A welding torch's hose ends in a brass nipple that plugs into the torch body. This part draws the two together and is what people grip, so it must insulate.

Distances are from the joint between nipple and body.
- Above: the body has a male thread M24 × 1.5 from 0 to 13 mm. A fixed insulating sleeve begins at 15 mm.
- Below: the nipple has a flange, 22 mm across and 5 thick, and a 17 mm tail to 30 mm.
- The hose is 25 mm across. The nipple's tail is crimped onto its bared leads, and the hose starts where the tail ends. A rubber kink guard, 30 mm across plus the oversize for its press fit, is to be gripped over 10 mm of its length.
- The joint carries 225 A, so its faces must stay pressed together.
- This part may reach at most 40 mm below the joint, or the hose fouls the arm.
- 100 a year.

It is a union nut, with a tube glued on that makes it long enough to hold. Metal would need a cover over live brass, so I turn both from phenolic laminate rod, which insulates and takes a thread.

An inner lip bears on the nipple's flange and presses it to the body. Laminate is weaker than brass, so the lip is 8 mm thick. Its 17.5 mm bore just passes the nipple's tail and leaves the widest bearing ring. The M24 × 1.5 thread is 17 mm deep and has 6 mm of wall round it.

Below the lip the tube's bore is 26 mm round the nipple's crimped tail, then 30 mm over the last 10 mm, where it squeezes the kink guard. The hose starts 30 mm below the joint, so a handle that ended at 35 mm would press the guard onto only 5 mm of it. The tube ends 39.5 mm below the joint, inside the limit, and presses the guard onto 9.5 mm of hose. The top stops 0.5 mm short of the sleeve, so the nut tightens on the nipple and not on the sleeve. Outside, it tapers from 36 to 34 mm toward the hose.

In one piece, it couldn't be fitted safely. Neither the hose nor the nipple's flange passes the lip, so the nipple would have to be crimped on in front of the handle, with 27.5 mm of bare lead left behind it. Drawn home, that would bare live copper down to 57.5 mm below the joint, 18 mm beyond the handle.

So the nut ends under the lip. It goes onto the nipple first and leaves 17 mm of tail free for the crimp. Guard and tube are slid onto the hose beforehand. After the crimp, the tube is glued with epoxy over the nut's last 8 mm, which are turned down to a neck of 30 mm, with 0.1 mm all round for the epoxy. It is pushed up against the shoulder above the neck, which sets where its lower end lies. The guard is pressed in last.

The neck leaves 3.75 mm of wall where it meets the shoulder, 309 mm² in all. Tightened by hand with 10 N m, the nut pulls on it with about 2 kN, or 7 N/mm², which is little for laminate. The same 10 N m, gripped at the tube, load the epoxy with 0.9 N/mm².

The model, with nut and tube as they sit when glued, in build123d:

```python
"""Torch handle. z points up, toward the torch body; the joint between nipple and body is at z = 181."""

from build123d import *

FINE_PITCH = {16: 1.5, 20: 1, 24: 1.5, 50: 1.5}  # pitches of fine threads by diameter; this part uses M24
LEAD_IN = 0.5
HANDLE_Z = 141.5
SLEEVE_Z = 196
TORCH_HOSE_D = 25
GUARD_D = 30
GUARD_IN = 10
UNION_M = 24
HANDLE_THREAD = 16
NIPPLE_FLANGE_T = 5
HANDLE_BORE = 17.5
HANDLE_GAP = 0.5
HANDLE_NECK_D = 30  # the nut's neck, over which the tube is glued
GLUE = 0.1  # thickness of the epoxy between nut and tube
CENTRE = [(0, 0)]


def rod(d, z0, z1, points=CENTRE, at=Location(), mode=Mode.ADD):
    """Cylinders from z0 to z1 in the frame at."""
    with Locations(*[at * Pos(x, y, (z0 + z1) / 2) for x, y in points]):
        Cylinder(d / 2, abs(z1 - z0), mode=mode)


def drill(d, z0, z1, points=CENTRE, at=Location()):
    rod(d, z0, z1, points, at, Mode.SUBTRACT)


def broken(profile, size):
    """A lathe profile (radius, z) with a chamfer on each square outside corner."""
    turn = sum(a[0] * b[1] - b[0] * a[1] for a, b in zip(profile, profile[1:] + profile[:1]))
    out = []
    for a, b, c in zip(profile[-1:] + profile[:-1], profile, profile[1:] + profile[:1]):
        u, v = Vector(b) - Vector(a), Vector(c) - Vector(b)
        if size and b[0] > 0 and u.cross(v).Z * turn > 0 and abs(u.dot(v)) < 1e-6 and min(u.length, v.length) > 2.4 * size:
            out += [tuple(Vector(b) + w.normalized() * size)[:2] for w in (-u, v)]
        else:
            out.append(b)
    return out


def turn(profile, edge=0, at=Location(), mode=Mode.ADD):
    """Revolves a profile of (diameter, z)."""
    with BuildSketch(Plane(at * Rot(90, 0, 0))) as half:
        Polygon(*broken([(d / 2, z) for d, z in profile], edge), align=None)
    revolve(half.sketch, Axis.Z.located(at), mode=mode)


TORCH_SHOULDER = SLEEVE_Z + 1
BODY_START = TORCH_SHOULDER - HANDLE_THREAD
UNION_BORE = UNION_M - FINE_PITCH[UNION_M]
HANDLE_TOP, HANDLE_LIP, HANDLE_TAPPED = SLEEVE_Z - HANDLE_GAP, BODY_START - NIPPLE_FLANGE_T, HANDLE_THREAD + 1
NUT_END = HANDLE_LIP - 8
# Two pieces, so that the nipple can be crimped on before they are glued; the tube butts against the nut's shoulder, which makes them one solid here
HANDLE_NUT = [(HANDLE_BORE, NUT_END), (HANDLE_NECK_D, NUT_END), (HANDLE_NECK_D, HANDLE_LIP), (36, HANDLE_LIP), (36, HANDLE_TOP), (UNION_BORE, HANDLE_TOP),
              (UNION_BORE, HANDLE_LIP), (HANDLE_BORE, HANDLE_LIP)]
HANDLE_TUBE = [(GUARD_D, HANDLE_Z), (34, HANDLE_Z), (36, HANDLE_Z + 24), (36, HANDLE_LIP), (HANDLE_NECK_D + 2 * GLUE, HANDLE_LIP),
               (HANDLE_NECK_D + 2 * GLUE, NUT_END - GLUE), (TORCH_HOSE_D + 1, NUT_END - GLUE), (TORCH_HOSE_D + 1, HANDLE_Z + GUARD_IN), (GUARD_D, HANDLE_Z + GUARD_IN)]

with BuildPart() as part:
    turn(HANDLE_NUT, LEAD_IN)
    turn(HANDLE_TUBE, LEAD_IN)
    drill(UNION_M, HANDLE_TOP, HANDLE_TOP - HANDLE_TAPPED)

result = part.part
```
